- Ties two balance springs to the middle of a lamp's arm, one on each side.
- Datum: the middle of the arm, a steel tube 10 mm square with 0.8 mm walls. Both walls have a 5.05 mm hole.
- It goes in from one side, through both holes, and must then stay centred for good.
- Springs: hooks of 1.0 mm wire, 7 mm inside, lying 17 mm from the datum on either side. They are hooked on by hand, last of all.
- Pull: up to 31 N from each spring, square to the pin, and about 2 N outward along it. The hooks swing round as the arm moves.
- Room: 25 mm each way from the datum.
- Dry rooms. Two a lamp, 200,000 a year.

To pass through both holes the pin can have no head on its leading end, so grooves hold the springs. At 17 mm from the middle the diameter drops from 5 to 4 mm over a width of 1.4 mm. That seats 1.0 mm wire half its thickness deep, enough against 2 N outward, and lets it turn.

The highest bending is at the tube's side: 31 N × 12 mm / 12.3 mm³ = 30 MPa. Soft C10C is ample, and it lets the grooves and knurl be rolled instead of cut.

The middle 10 mm is knurled to 5.1 mm and bites in the 5.05 mm holes, while the plain 5 mm end slides through first. The two springs pull outward in opposite directions, so little is left to shift the pin.

It ends 3 mm past each groove, 40 mm long in all, with 0.5 mm chamfers that lead it into the holes and the hooks over its ends. Zinc plating finishes it.

CAD program (FreeCAD, mm):

```python
"""Anchor pin."""

import FreeCAD as App
import Part
from FreeCAD import Vector

BAR = 10
ANCHOR_D, ANCHOR_Y, ANCHOR_END = 5, 17, 3
ANCHOR_KNURL = 5.1
GROOVE, GROOVE_W = 0.8, 1.4  # the hook's rolled groove: the share of the pin's diameter that it leaves, its width


def hook_groove(hook):
    r, low, high = ANCHOR_D / 2, hook - GROOVE_W / 2, hook + GROOVE_W / 2
    return [(r, low), (GROOVE * r, low), (GROOVE * r, high), (r, high)]


def anchor_half(groove):
    """The outline of half an anchor pin, from its knurled middle outward."""
    r, end = ANCHOR_D / 2, ANCHOR_Y + ANCHOR_END
    return [(ANCHOR_KNURL / 2, BAR / 2), (r, BAR / 2 + 0.5), *groove, (r, end - 0.5), (r - 0.5, end), (0, end)]


half = anchor_half(hook_groove(ANCHOR_Y))
outline = [Vector(r, 0, z) for r, z in [*half, *[(r, -z) for r, z in reversed(half)]]]
profile = Part.Face(Part.makePolygon([*outline, outline[0]]))
pin = profile.revolve(Vector(0, 0, 0), Vector(0, 0, 1), 360)

result = pin
Part.show(result)
```
